- Locks the turning bezel of a round dial instrument when the user tightens a finger screw beside it.
- Datum: the screw's axis, which points radially outward. The M3 screw has a plain 3 mm shank under a flat 9 mm head.
- In front, the bezel starts 4.0 mm from the datum. It is smooth to 5.9 mm, at 30.3 mm radius; a raised knurl follows.
- Behind, the case's surface is at 27.5 mm radius. It has a blind hole, 2 mm in diameter and 2 mm deep, 5.3 mm from the datum.
- Finger torque is 0.05 to 0.15 N m, so the screw pulls with roughly 80 to 250 N.
- The part may not swivel when the screw is slackened by a turn or two.
- It is handled often and must not rust.
- 8,000 a year.

The screw has to press on a bezel that lies to one side of it, so the shoe is a small bridge. Its toe rests on the bezel and its heel on the case, and each takes about half the pull.

It is stamped and bent from 0.8 mm stainless strip, 6 mm wide, and hardened to 45 HRC against bending and wear. The toe reaches 5.5 mm, which gives 1.5 mm on the bezel and stays short of the knurl. The heel is bent down 2.8 mm, exactly the step between bezel and case, so the shoe lies level under the head. The wide head reaches out as far as the bezel's edge, which keeps bending small.

A tongue on the heel, 1.6 mm wide and 1.8 mm long, enters the hole in the case and prevents swivelling. At 0.5 mm a turn it stays in for over three turns. The 3.2 mm hole centres on the shank.

The part in FreeCAD (millimetres):

```python
"""Clamp shoe. Its toe lies on the bezel; its heel stands on the case, where a tongue in a hole keeps it from swivelling."""

import math

import FreeCAD as App
import Part
from FreeCAD import Vector

CASE_D = 55
BEZEL_D = 60.6
SHOE_T, SHOE_W, SHOE_HOLE, SHOE_CORNER, SHOE_BEND_R = 0.8, 6, 3.2, 0.5, 1.2
SHOE_TOE, SHOE_HEEL, SHOE_DROP = 5.5, -4.9, (BEZEL_D - CASE_D) / 2
TONGUE_W = 1.6
TONGUE_L = 1.8


def point(x, z):
    """A point of the profile, on the shoe's side at -y."""
    return Vector(x, -SHOE_W / 2, z)


def bend(start, end, radius):
    """A quarter round about the centre of the bend, from start to end."""
    d = radius * math.sqrt(0.5)
    middle = point(SHOE_HEEL + SHOE_BEND_R - d, -SHOE_BEND_R + d)
    return Part.Arc(start, middle, end).toShape()


def edges_at(shape, y, x=None, z=None):
    """The edges centred at y or -y, and at x or z."""
    found = []
    for e in shape.Edges:
        c = e.CenterOfMass
        if abs(abs(c.y) - y) < 1e-3 and (
            (x is not None and abs(c.x - x) < 1e-3) or (z is not None and abs(c.z - z) < 1e-3)
        ):
            found.append(e)
    return found


outer_top = point(SHOE_HEEL + SHOE_BEND_R, SHOE_T)
outer_low = point(SHOE_HEEL - SHOE_T, -SHOE_BEND_R)
inner_low = point(SHOE_HEEL, -SHOE_BEND_R)
inner_top = point(SHOE_HEEL + SHOE_BEND_R, 0)

profile = Part.Wire([
    Part.makePolygon([inner_top, point(SHOE_TOE, 0), point(SHOE_TOE, SHOE_T), outer_top]).Edges[0],
    Part.makeLine(point(SHOE_TOE, 0), point(SHOE_TOE, SHOE_T)),
    Part.makeLine(point(SHOE_TOE, SHOE_T), outer_top),
    bend(outer_top, outer_low, SHOE_BEND_R + SHOE_T),
    Part.makeLine(outer_low, point(SHOE_HEEL - SHOE_T, -SHOE_DROP)),
    Part.makeLine(point(SHOE_HEEL - SHOE_T, -SHOE_DROP), point(SHOE_HEEL, -SHOE_DROP)),
    Part.makeLine(point(SHOE_HEEL, -SHOE_DROP), inner_low),
    bend(inner_low, inner_top, SHOE_BEND_R),
])
shoe = Part.Face(profile).extrude(Vector(0, SHOE_W, 0))
shoe = shoe.makeFillet(SHOE_CORNER, edges_at(shoe, SHOE_W / 2, x=SHOE_TOE, z=-SHOE_DROP))

tongue = Part.makeBox(SHOE_T, TONGUE_W, TONGUE_L,
                      Vector(SHOE_HEEL - SHOE_T, -TONGUE_W / 2, -SHOE_DROP - TONGUE_L))
tongue = tongue.makeFillet(SHOE_CORNER, edges_at(tongue, TONGUE_W / 2, z=-SHOE_DROP - TONGUE_L))
shoe = shoe.fuse(tongue).removeSplitter()

hole = Part.makeCylinder(SHOE_HOLE / 2, 3 * SHOE_T, Vector(0, 0, -SHOE_T))
result = shoe.cut(hole)
Part.show(result)
```
